Where a hydraulic cylinder's chromed piston rod, up to 9.98 mm in diameter, leaves the head, it needs a plain guide that also keeps the rod seal in its recess. The guide goes into a seat of 17.000 to 17.018 mm from the pressure side and rests on the seat's floor, with the seal just behind. The seal's recess opens through that floor, 16 mm wide and chamfered to 16.6 mm at its mouth, which leaves a ledge 0.2 mm wide. An oil port crosses the seat, its near edge 8.25 mm from the floor, and must stay open. The rod slides at 200 mm/s in oil at up to 230 bar, and nothing else in the head holds the guide in place. We need 12 a year.

Since nothing else retains the guide, its fit has to. It is turned to 17.04 mm, h6, which makes it 0.01 to 0.04 mm tight in its seat. A taper 0.6 mm long on the leading end starts it straight. It begins at 16.8 mm, which enters the seat freely and still lands on the inner 0.1 mm of the ledge. A steeper taper, from 16.44 mm, would miss the ledge: the guide would stop with its edge on the recess's chamfer, about 0.08 mm too deep.

Pressing closes the bore by an estimated 0.015 mm at most. It is therefore reamed to 10.03 mm, which still leaves the largest rod 0.035 mm of play.

The length is 8 mm, which stops 0.25 mm short of the oil port. Phosphor bronze runs well against hard chrome in oil. Outside and bore are finished in one chucking, so that the rod runs true to the seat.

The model, in build123d:

```python
"""Rod bush."""

from build123d import *

ROD_D = 10
ROD_BUSH = (17, 8)
ROD_BUSH_D, ROD_BUSH_BORE = ROD_BUSH[0] + 0.04, ROD_D + 0.03  # as turned and reamed: the bore closes when the bush is pressed in
LEADING_D = 16.8  # where the taper starts: under the seat's 17, and over the 16.6 mouth of the seal's recess


def turned(profile):
    """A solid of revolution about z from (radius, z) or (radius, z, fillet) corners."""
    with BuildPart(mode=Mode.PRIVATE) as solid:
        revolve(outline(profile, Plane.XZ), axis=Axis.Z)
    return solid.part


def outline(corners, plane=Plane.YZ):
    """A face from (u, v) or (u, v, radius) corners."""
    with BuildSketch(plane, mode=Mode.PRIVATE) as shape:
        Polygon(*[c[:2] for c in corners], align=None)
        for u, v, radius in (c for c in corners if len(c) == 3):
            fillet(shape.vertices().sort_by_distance((u, v, 0))[0], radius)
    return shape.sketch


r, length = ROD_BUSH_D / 2, ROD_BUSH[1]
with BuildPart() as bush:
    add(turned([(ROD_BUSH_BORE / 2, 0), (LEADING_D / 2, 0), (r, 0.6), (r, length), (ROD_BUSH_BORE / 2, length)]))

result = bush.part
```
